Four of these carry the drive plate of a turning sample rack 61 mm above a base plate, so 600 are needed a year. Seen from the rack's axis, they stand at x −120 and −55 mm and y ±23 mm, where both plates have 4.5 mm holes, and a sheet flange leaves them 12 mm of diameter. The rack weighs 22 N loaded, and a hand may lean on its rim, 88 mm beyond the axis, with 30 N; this puts up to 83 N of compression on a near pillar and 57 N of tension on a far one, in a dry room inside the case.

Both plates have clearance holes, so the pillar itself carries the threads: M4, 12 mm deep, in each end. The holes don't meet, since the pillar is 61 mm long.

The loads are small. Even 83 N on the ring left around a 4 mm thread, about 59 mm² of a 9.525 mm bar, is only 1.4 MPa. So the diameter follows from stock: 3/8 inch bright aluminium bar needs no turning outside, leaves 2.8 mm of wall around the thread, and stays within the 12 mm allowed.

Each piece is sawn, faced at both ends, drilled and tapped. Facing matters most, because the four lengths together set how level the drive plate lies. The ends have 0.5 mm chamfers.

The part in CadQuery (millimetres):

```python
"""Rack pillar."""

import cadquery as cq

BASE_Z = 17
RACK_PLATE_Z = 78
PILLAR_D = 9.525
COARSE = {2.5: 0.45, 3: 0.5, 4: 0.7, 5: 0.8, 6: 1}


def bored(*steps):
    """The room of a hole that goes down from z = 0, from its (diameter, depth) corners."""
    points = [(0, 0)] + [(d / 2, -depth) for d, depth in steps]
    return cq.Workplane("XZ").polyline(points).close().revolve(360, (0, 0), (0, 1))


def tapped(d, depth):
    core, run_out = d - COARSE[d], depth + 2.5 * COARSE[d]
    return bored((d, 0), (d, depth), (core, depth), (core, run_out), (0, run_out + 0.3 * core))


length = RACK_PLATE_Z - BASE_Z
hole = tapped(4, 12)

result = (
    cq.Workplane("XY")
    .circle(PILLAR_D / 2)
    .extrude(length)
    .edges("%CIRCLE")
    .chamfer(0.5)
    .cut(hole.translate((0, 0, length)))
    .cut(hole.rotate((0, 0, 0), (1, 0, 0), 180))
)
```
